This saddle of a miniature guide carriage carries a machine table on two endless rows of 3 mm balls, along a rail 15 mm wide whose top is 6 mm and foot 16 mm below the mounting face. From that face, the centre plane and mid-length, the table's M3 screws sit at ±12.5 and ±10 mm with 4 mm of thread, and its 5 mm shoulder meets a side 16 mm out; loaded balls run at ±7.9 mm, 9 mm down, touching at 45 degrees, and return at ±13.1 mm; each end takes M2.5 screws at ±9 mm, 3.5 mm down, reaching in 3.9 mm, and 1.4 mm pins, 1 mm long, at ±14 mm, 4.6 mm down. It takes 5.59 kN down, up or sideways on seven balls a row, in damp air, within 30 mm of length and 3.5 mm clear of the foot; 200,000 are needed yearly.

Each ball contact carries 565 N (5,590 / 14 / cos 45°), so the raceways must be hard, and damp air asks for stainless: 440C, hardened and ground. The section is constant, so at this volume I saw it from cold-drawn profile.

The raceway is a gothic arch of 1.6 mm radius, close to the ball's 1.5 mm, with a relief at its apex. A full raceway of 20.7 mm for seven balls and two eased ends of 3 mm make the length 26.7 mm. The return holes are 3.3 mm, drilled right through, with 1.25 mm of steel outside them. The M3 holes stop 1.35 mm above them, so they stay blind. A 16.2 mm channel clears the rail by 0.6 mm a side, and its corners have a 1.5 mm radius. The top is relieved by 0.4 mm in the middle, which leaves two pads to grind. A fine groove 7 mm down marks the reference side, below the shoulder's reach.

The part in CadQuery (millimetres):

```python
"""Block, upside down: its mounting face is on z = 0, z counts downward from it, and the rail runs along x."""

from math import cos, radians, sin, sqrt
import cadquery as cq

BLOCK_L, BLOCK_W, BLOCK_H = 26.7, 32, 12
BLOCK_CHAMFER, END_CHAMFER, LEG_CHAMFER = 0.8, 0.2, 0.3
CHANNEL_W, ROOF_Z, ROOF_R = 16.2, 5.6, 1.5  # the parts on the block's ends have the same corners, which leave their grease duct a wall
RELIEF_W, RELIEF_DEPTH = 16, 0.4
MARK_Z, MARK_R = 7, 0.4  # groove along the reference side
MOUNT_ALONG, MOUNT_ACROSS = 20, 25
MOUNT_D, MOUNT_PITCH, MOUNT_DEPTH, MOUNT_SINK = 3, 0.5, 4, 3.5
TAP_LEAD, RUN_OUT = 1.25, 0.75  # tapped beyond each full thread
BALL_D, BALL_Y, BALL_Z = 3, 7.9, 9  # the ball line lies 3 under the rail's top
ARCH_R, CONTACT_ANGLE, APEX_R = 1.6, 45, 0.35  # gothic arch with a relief at its apex
CROWN, CROWN_L = 0.025, 3  # each end of a raceway is eased, so that a ball takes its load by degrees
TURN_R, PASSAGE_D, LEAD_IN_D = 2.6, 3.3, 3.6
RETURN_Y = BALL_Y + 2 * TURN_R
PIN_D = 1.5
PIN_Y = 14
PIN_Z = 4.6
PIN_HOLE_DEPTH = 1.2
SCREW_Y = 9
SCREW_Z = 3.5
SCREW_D = 2.5
SCREW_PITCH = 0.45
SCREW_HOLE = 2.7
SCREW_DEPTH = 4.3


def pair(y, z):
    return [(-y, z), (y, z)]


def raceway():
    """Gothic arch of the block: two arcs that touch the ball under the contact angle."""
    off, angle = ARCH_R - BALL_D / 2, radians(CONTACT_ANGLE)
    y, rise = BALL_Y - off * cos(angle), off * sin(angle)
    half = sqrt(ARCH_R**2 - rise**2)
    return (
        cq.Workplane("YZ")
        .moveTo(y - half, BALL_Z)
        .threePointArc((y, BALL_Z + ARCH_R - rise), (y + half, BALL_Z))
        .threePointArc((y, BALL_Z - ARCH_R + rise), (y - half, BALL_Z))
        .close()
        .extrude(BLOCK_L, both=True)
    )


def channel():
    """The space for the rail, with the chamfers of the legs."""
    w = CHANNEL_W / 2
    return (
        cq.Workplane("YZ")
        .polyline([
            (-w - LEG_CHAMFER, BLOCK_H),
            (-w, BLOCK_H - LEG_CHAMFER),
            (-w, ROOF_Z),
            (w, ROOF_Z),
            (w, BLOCK_H - LEG_CHAMFER),
            (w + LEG_CHAMFER, BLOCK_H),
        ])
        .close()
        .extrude(BLOCK_L, both=True)
        .edges("|X")
        .edges("<Z")
        .fillet(ROOF_R)
    )


relief = (
    cq.Workplane("YZ")
    .polyline([
        (-RELIEF_W / 2, 0),
        (RELIEF_W / 2, 0),
        (RELIEF_W / 2 - RELIEF_DEPTH, RELIEF_DEPTH),
        (-RELIEF_W / 2 + RELIEF_DEPTH, RELIEF_DEPTH),
    ])
    .close()
    .extrude(BLOCK_L, both=True)
)
mark = cq.Workplane("YZ").center(BLOCK_W / 2, MARK_Z).circle(MARK_R).extrude(BLOCK_L, both=True)
apexes = (
    cq.Workplane("YZ")
    .pushPoints(pair(BALL_Y + BALL_D / 2 - 0.1, BALL_Z))
    .circle(APEX_R)
    .extrude(BLOCK_L, both=True)
)
passages = (
    cq.Workplane("YZ")
    .pushPoints(pair(RETURN_Y, BALL_Z))
    .circle(PASSAGE_D / 2)
    .extrude(BLOCK_L, both=True)
)

block = (
    cq.Workplane("XY")
    .box(BLOCK_L, BLOCK_W, BLOCK_H, centered=(True, True, False))
    .edges("|X")
    .chamfer(BLOCK_CHAMFER)
    .faces("<X or >X")
    .edges()
    .chamfer(END_CHAMFER)
    .cut(channel())
    .cut(relief)
    .cut(mark)
    .cut(raceway())
    .cut(raceway().mirror("XZ"))
    .cut(apexes)
    .cut(passages)
)

# mounting threads, from the mounting face
block = (
    block.copyWorkplane(cq.Workplane("YX"))
    .rarray(MOUNT_ACROSS, MOUNT_ALONG, 2, 2)
    .cskHole(MOUNT_D, MOUNT_SINK, 90, depth=MOUNT_DEPTH + TAP_LEAD)
    .copyWorkplane(cq.Workplane("YX"))
    .rarray(MOUNT_ACROSS, MOUNT_ALONG, 2, 2)
    .hole(MOUNT_D - MOUNT_PITCH, MOUNT_DEPTH + TAP_LEAD + RUN_OUT)
)

inward = cq.Vector(0, 0, -1)
lead_in = cq.Solid.makeCone(LEAD_IN_D / 2, 0, LEAD_IN_D / 2, cq.Vector(0, 0, 0), inward)
crown = cq.Solid.makeCone(BALL_D / 2 + CROWN, BALL_D / 2, CROWN_L, cq.Vector(0, 0, 0), inward)

for side in (1, -1):
    end = cq.Workplane(cq.Plane((side * BLOCK_L / 2, 0, 0), (0, side, 0), (side, 0, 0)))
    block = (
        block.copyWorkplane(end)
        .pushPoints(pair(SCREW_Y, SCREW_Z))
        .cskHole(SCREW_D, SCREW_HOLE, 90, depth=SCREW_DEPTH + TAP_LEAD)
        .copyWorkplane(end)
        .pushPoints(pair(SCREW_Y, SCREW_Z))
        .hole(SCREW_D - SCREW_PITCH, SCREW_DEPTH + TAP_LEAD + RUN_OUT)
        .copyWorkplane(end)
        .pushPoints(pair(PIN_Y, PIN_Z))
        .hole(PIN_D, PIN_HOLE_DEPTH)
        .copyWorkplane(end)
        .pushPoints(pair(BALL_Y, BALL_Z) + pair(RETURN_Y, BALL_Z))  # lead-ins for the balls
        .cutEach(lambda loc: lead_in.moved(loc), True)
        .copyWorkplane(end)
        .pushPoints(pair(BALL_Y, BALL_Z))
        .cutEach(lambda loc: crown.moved(loc), True)
    )

result = block
```
